Main body of a pluggable optical transceiver, 50,000 a year, case 0 to 70 °C. Millimetres from the front face's middle: x rearward, z up from the heat sink face.
- Cage: body 18.35 x 8.5 behind x 8.55, 78 long. Two side tabs catch at x 26.5, 90 N together. Its stop meets a step at x 71.5, z 0 to 1.4.
- LC ports (IEC 61754-20): y ±3.125, z 4.7. Receptacle necks 3.0, front flanges' rear faces at x 10.65.
- Optical bodies: up to z 7.3, with 0.2 shims above.
- Board: top z 6, x 30 to 73.2, 15.2 wide, 13.1 behind x 63; 40 N forward plugging load.
- Lid: z 0 to 1.3, x 7.1 to 65.6; M1.6 screws at (13.8, ±7), (63, ±7.15).
- Label: 36.8 x 15.7, 0.1 thick, corners 1.9, centred at x 38.1 on the face opposite the lid.
- Latch: 0.5 sheet arms, outsides y ±9.175, z 1.45 to 6.75, drawn 2.08 forward. Release handle pivots at x 3.1, z 7.9, 39 N each. Its 1.2 guide pins reach in to y ±8.25, radius 4.1, 14° to 94° below the rearward horizontal.

The cable pulls at the ports and the cage holds at x 26.5, so one piece joins both and no screw carries the 90 N. With ports, saddles and side recesses to form 50,000 times a year, it is a zinc die casting with slides, nickel plated.

The side recesses are 0.575 deep for the 0.5 arms, and 1.325 at the rear, where the arms dip under the tabs. Each ends in a shoulder for the tab, with a 2.2 high notch behind it for the arm's tip. A ramp in the recess floor lifts the arm as it is drawn forward. Arc grooves 0.5 deep stop the guide pins at both ends of the swing.

A rib, 1.0 thick at the necks, holds the receptacles in 3.06 slots. The board rests on a ledge at z 6, and the rear screw bosses fill its notches and take the plugging load. The chamber and the board's room have 2° of draft, the port bays 0.5° and the hood's walls 1°. Threads and pivot holes are cut after casting.

CAD program (CadQuery, mm):

```python
"""Housing."""

import cadquery as cq
from math import cos, radians, sin, tan

LENGTH, WIDTH, HEIGHT = 78, 18.35, 8.5
SIDE = WIDTH / 2
SEAM = 1.3  # the cover's thickness
EDGE_R = 0.3
PLAY = 0.1
DRAFT, ROOT_R = 2, 0.3  # inside the castings
NOSE_L, NOSE_SIDE, NOSE_TOP = 8.55, 8.6, 9.7
NOSE_STEP = 7.9  # the raised part ends here
CORNER_L, CORNER_W, CORNER_H = 1.2, 2, 1.5  # notches in the nose's lower front corners
HOOD_X, HOOD_TOP, HOOD_WALL = 65.6, 7.1, 0.75
LEAD_IN = 0.5  # the chamfer at the label face's end, which leads it into the cage
FLOOR_X, FLOOR_UNDER, FLOOR_TOP = HOOD_X + 0.3, 1.4, 2.3
FLOOR_STEP = 71.5  # the hood's floor is recessed from here on; the step stops the module in its cage
LABEL_X = 38.1
LABEL_L = 36.8
LABEL_W = 15.7
LABEL_R = 1.9
LABEL_MARGIN, LABEL_DEPTH = 0.45, 0.2
PORT, PORT_PITCH, PORT_DRAFT = 4.69, 6.25, 0.5
AXIS = 4.7  # height of the fibres
CATCH_X, CATCH_H, EAR_W, LEVER_W = 1.3, 1.1, 4.4, 2.6  # room for the plug's latch
EAR_END, KEYWAY_X, KEYWAY_W = 3.3, 4.8, 3.45  # behind the latch's ears the window narrows, and leads the plug onto two ledges
PORTS = -PORT_PITCH / 2, PORT_PITCH / 2
RIB_X, RIB_T = 10.65, 0.9  # the optical units' flanges straddle this rib
NECK_D = 3
FLANGE_T = 0.6
NECK_PLAY = 0.03
CHAMBER_X, CHAMBER_SIDE, CEILING = RIB_X + RIB_T, 7.1, 7.5
ROOM_X, ROOM_SIDE = 29.6, 7.85  # the wider room under the board's ledge
BULKHEAD_X, BULKHEAD_T = 64.3, 0.9
RELIEF_W, RELIEF_GAP = 11, 0.3  # the bulkhead stands clear of the card's tracks, and backs only its bare rims
COVER_X = 7.1  # the cover's tongue reaches under the nose
SCREW_D = 1.6
SCREW_HOLE = 1.8
REAR_SCREWS = [(63, -7.15), (63, 7.15)]
FRONT_SCREWS = [(13.8, -7), (13.8, 7)]
TAP_DRILL, TAP_DEPTH, DRILL_DEPTH = 1.25, 4.5, 5.4  # the blind front holes
BOSS_R, BOSS_Z = 1.5, 4.4
BOARD_TOP = 6
CARD_W = 13.1
BEND_R = 0.5
GAP = 0.075
PIVOT_X, PIVOT_Z = 3.1, 7.9
SHANK_HOLE = 1.25
SHANK_DEPTH = 2.5
CAM_R = 4.1
CAM_ANGLE = -14
CAM_SLOT = 1.4
CAM_GROOVE = 0.5
DWELL, SWING = 50, 80  # the release handle turns freely, then draws the latch
STROKE = CAM_R * (cos(radians(CAM_ANGLE - DWELL)) - cos(radians(CAM_ANGLE - SWING)))
ARM_Z = 4.1
KNEE_X = 21.8
WEDGE = [(4.8, -9), (1.3, 40), (0.95, -20)]  # the latch arm's rear: length and heading of its sunken end, its own ramp and the return
RECESS_H, SHOULDER_X, POCKET_SIDE, NOTCH_END, NOTCH_H = 2 * (ARM_Z - SEAM), 26.5, 7.85, 28.7, 2.2
WEDGE_LIFT, SHOULDER_BREAK = 0.1, 0.2  # the drawn wedge lifts the cage's tab clear of the shoulder by their sum


def port_room():
    """The two LC bays, with the keyways for the plugs' latches at their mouths."""
    mouth = PORT + RIB_X * tan(radians(PORT_DRAFT))
    bays = (
        cq.Workplane("YZ")
        .pushPoints([(y, AXIS) for y in PORTS])
        .rect(mouth, mouth)
        .extrude(RIB_X, taper=PORT_DRAFT)
    )
    ears = (
        cq.Workplane("YZ")
        .pushPoints([(y, (CATCH_H + AXIS) / 2) for y in PORTS])
        .rect(EAR_W, AXIS - CATCH_H)
        .extrude(CATCH_X)
    )
    levers = (
        cq.Workplane("YZ")
        .pushPoints([(y, CATCH_H) for y in PORTS])
        .rect(LEVER_W, 2 * CATCH_H)
        .extrude(CATCH_X)
    )
    return bays.union(ears).union(levers)


def side_recess():
    """The recess for one arm of the latch, whose rear end is the shoulder that the cage's tab catches, and the groove for one guide pin."""
    slope = tan(radians(-WEDGE[0][1]))  # the arm's sunken end rides up this ramp
    top = KNEE_X - STROKE + (GAP + WEDGE_LIFT) / slope
    foot = top + (NOSE_SIDE - POCKET_SIDE) / slope
    recess = (
        cq.Workplane("XY", origin=(0, 0, SEAM))
        .polyline([
            (NOSE_L, NOSE_SIDE), (top, NOSE_SIDE), (foot, POCKET_SIDE), (SHOULDER_X, POCKET_SIDE),
            (SHOULDER_X, SIDE - SHOULDER_BREAK), (SHOULDER_X + SHOULDER_BREAK, SIDE), (NOSE_L, SIDE),
        ])
        .close()
        .extrude(RECESS_H)
    )
    notch = cq.Workplane("XY", origin=(SHOULDER_X, POCKET_SIDE, ARM_Z)).box(
        NOTCH_END - SHOULDER_X, SIDE - POCKET_SIDE, NOTCH_H, centered=(False, False, True)
    )

    def polar(radius, angle):
        return radius * cos(radians(angle)), radius * sin(radians(angle))

    # its ends stop the guide pin, and with it the release handle
    first, last = CAM_ANGLE - 1, CAM_ANGLE + 1 - SWING
    middle = (first + last) / 2
    inner, outer = CAM_R - CAM_SLOT / 2, CAM_R + CAM_SLOT / 2
    groove = (
        cq.Workplane("XZ", origin=(PIVOT_X, NOSE_SIDE, PIVOT_Z))
        .moveTo(*polar(outer, first))
        .threePointArc(polar(outer, middle), polar(outer, last))
        .tangentArcPoint(polar(inner, last), relative=False)
        .threePointArc(polar(inner, middle), polar(inner, first))
        .tangentArcPoint(polar(outer, first), relative=False)
        .close()
        .extrude(CAM_GROOVE)
    )
    return recess.union(notch).union(groove)


def housing_casting():
    # body and hood
    housing = (
        cq.Workplane("XZ")
        .polyline([
            (NOSE_L, SEAM), (HOOD_X + PLAY, SEAM), (HOOD_X + PLAY, 0), (LENGTH, 0), (LENGTH, HOOD_TOP), (HOOD_X, HOOD_TOP),
            (HOOD_X, HEIGHT - LEAD_IN), (HOOD_X - LEAD_IN, HEIGHT), (NOSE_L, HEIGHT),
        ])
        .close()
        .extrude(SIDE, both=True)
    )
    housing = (
        housing.edges("|X")
        .filter(lambda e: abs(e.Center().z - SEAM) > 0.01)
        .add(housing.edges("|Z and >X"))
        .fillet(EDGE_R)
    )
    # nose
    nose = (
        cq.Workplane("XZ")
        .polyline([
            (0, 0), (COVER_X - PLAY, 0), (COVER_X - PLAY, SEAM), (NOSE_L, SEAM),
            (NOSE_L, HEIGHT), (NOSE_STEP, HEIGHT), (NOSE_STEP, NOSE_TOP), (0, NOSE_TOP),
        ])
        .close()
        .extrude(NOSE_SIDE, both=True)
    )
    housing = housing.union(nose).edges("|X and >Z").fillet(BEND_R)
    corners = (
        cq.Workplane("XY")
        .pushPoints([(0, -NOSE_SIDE), (0, NOSE_SIDE)])
        .box(2 * CORNER_L, 2 * CORNER_W, 2 * CORNER_H)
    )
    # label recess
    label = (
        cq.Workplane("XY", origin=(LABEL_X, 0, HEIGHT))
        .rect(LABEL_L + 2 * LABEL_MARGIN, LABEL_W + 2 * LABEL_MARGIN)
        .extrude(-LABEL_DEPTH)
        .edges("|Z")
        .fillet(LABEL_R + LABEL_MARGIN)
    )
    recess = side_recess()
    housing = housing.cut(corners).cut(label).cut(recess).cut(recess.mirror("XZ")).cut(port_room())

    flange_x, wide, narrow = RIB_X - FLANGE_T - 2 * PLAY, EAR_W / 2, KEYWAY_W / 2
    window = [(CATCH_X, wide), (EAR_END, wide), (KEYWAY_X, narrow), (flange_x, narrow), (flange_x, wide), (RIB_X, wide)]
    # windows for the plugs' latches, wide at the ears and where the units' flanges go in
    for port_y in PORTS:
        housing = housing.cut(
            cq.Workplane("XY", origin=(0, port_y, 0))
            .polyline([(x, -y) for x, y in window] + window[::-1])
            .close()
            .extrude(AXIS)
        )
    # saddles
    neck = NECK_D + 2 * NECK_PLAY
    saddles = (
        cq.Workplane("YZ", origin=(RIB_X, 0, 0))
        .pushPoints([(y, 0) for y in PORTS])
        .slot2D(2 * AXIS + neck, neck, 90)
        .extrude(2 * RIB_T)
    )
    housing = housing.cut(saddles)
    # chamber, round the front screws' bosses
    chamber = (
        cq.Sketch()
        .push([((CHAMBER_X + BULKHEAD_X) / 2, 0)])
        .rect(BULKHEAD_X - CHAMBER_X, 2 * CHAMBER_SIDE)
        .reset()
        .push([(CHAMBER_X, y) for _, y in FRONT_SCREWS])
        .rect(2 * (FRONT_SCREWS[0][0] + BOSS_R - CHAMBER_X), 2 * BOSS_R, mode="s")
        .reset()
        .vertices()
        .fillet(0.6)
        .reset()
    )
    housing = housing.cut(
        cq.Workplane("XY", origin=(0, 0, SEAM)).placeSketch(chamber).extrude(CEILING - SEAM, taper=DRAFT)
    )
    housing = housing.edges(
        cq.selectors.BoxSelector(
            (CHAMBER_X, -CHAMBER_SIDE, CEILING - 0.05), (BULKHEAD_X, CHAMBER_SIDE, CEILING + 0.05), boundingbox=True
        )
    ).fillet(ROOT_R)
    # the board's room; its roof is the ledge
    room_l = FLOOR_X + 1 - ROOM_X
    room = (
        cq.Workplane("XY", origin=(ROOM_X + room_l / 2, 0, SEAM))
        .placeSketch(cq.Sketch().rect(room_l, 2 * ROOM_SIDE).vertices().fillet(0.5).reset())
        .extrude(BOARD_TOP - SEAM, taper=DRAFT)
        .intersect(cq.Workplane("XY").box(FLOOR_X, WIDTH, HEIGHT, centered=(False, True, False)))
    )
    # the card passes under the bulkhead, which stands back from the label face's end
    bulkhead = cq.Workplane("XY", origin=(BULKHEAD_X, 0, 0))
    housing = (
        housing.cut(room)
        .cut(bulkhead.box(2 * (FLOOR_X - BULKHEAD_X), CARD_W + 4 * PLAY, 2 * (BOARD_TOP + PLAY)))
        .cut(bulkhead.box(2 * BULKHEAD_T, RELIEF_W, 2 * (BOARD_TOP + RELIEF_GAP)))
        .cut(
            cq.Workplane("XY", origin=(BULKHEAD_X + BULKHEAD_T, 0, 0)).box(
                FLOOR_X - BULKHEAD_X - BULKHEAD_T, 2 * ROOM_SIDE, HOOD_TOP + 2 * PLAY, centered=(False, True, False)
            )
        )
    )
    # rear screws' bosses
    bosses = (
        cq.Workplane("XY", origin=(0, 0, CEILING))
        .pushPoints(REAR_SCREWS)
        .circle(BOSS_R)
        .extrude(BOSS_Z - CEILING, taper=DRAFT)
    )
    screw_holes = cq.Workplane("XY").pushPoints(REAR_SCREWS).circle(SCREW_HOLE / 2).extrude(BOSS_Z)
    housing = housing.union(bosses).cut(screw_holes)

    # the hood is open over the card
    hood_side = SIDE - HOOD_WALL
    floor_side = hood_side - (HOOD_TOP - FLOOR_TOP) / tan(radians(89))
    opening = (
        cq.Workplane("YZ", origin=(HOOD_X, 0, 0))
        .polyline([(-floor_side, FLOOR_TOP), (floor_side, FLOOR_TOP), (hood_side, HOOD_TOP), (-hood_side, HOOD_TOP)])
        .close()
        .extrude(LENGTH - HOOD_X)
    )
    # and recessed under its floor
    under = cq.Workplane("XY", origin=(LENGTH, 0, 0)).box(
        2 * (LENGTH - FLOOR_STEP), 2 * (SIDE - HOOD_WALL - PLAY), 2 * FLOOR_UNDER
    )
    return housing.cut(opening).cut(under)


def drilled(diameter, depth):
    """A blind hole from z = 0 upward, with the drill's point."""
    return (
        cq.Workplane("XZ")
        .polyline([(0, 0), (diameter / 2, 0), (diameter / 2, depth), (0, depth + 0.3 * diameter)])
        .close()
        .revolve(360, (0, 0, 0), (0, 1, 0))
    )


housing = housing_casting()
# M1.6, through
housing = housing.cut(cq.Workplane("XY").pushPoints(REAR_SCREWS).circle(SCREW_D / 2).extrude(HEIGHT))
# M1.6, blind
housing = housing.cut(
    cq.Workplane("XY", origin=(0, 0, SEAM)).pushPoints(FRONT_SCREWS).circle(SCREW_D / 2).extrude(TAP_DEPTH)
)
for x, y in FRONT_SCREWS:
    housing = housing.cut(drilled(TAP_DRILL, DRILL_DEPTH).translate((x, y, SEAM)))
for s in (-1, 1):
    housing = housing.cut(
        drilled(SHANK_HOLE, SHANK_DEPTH)
        .rotate((0, 0, 0), (1, 0, 0), 90 * s)
        .translate((PIVOT_X, s * NOSE_SIDE, PIVOT_Z))
    )

result = housing
```
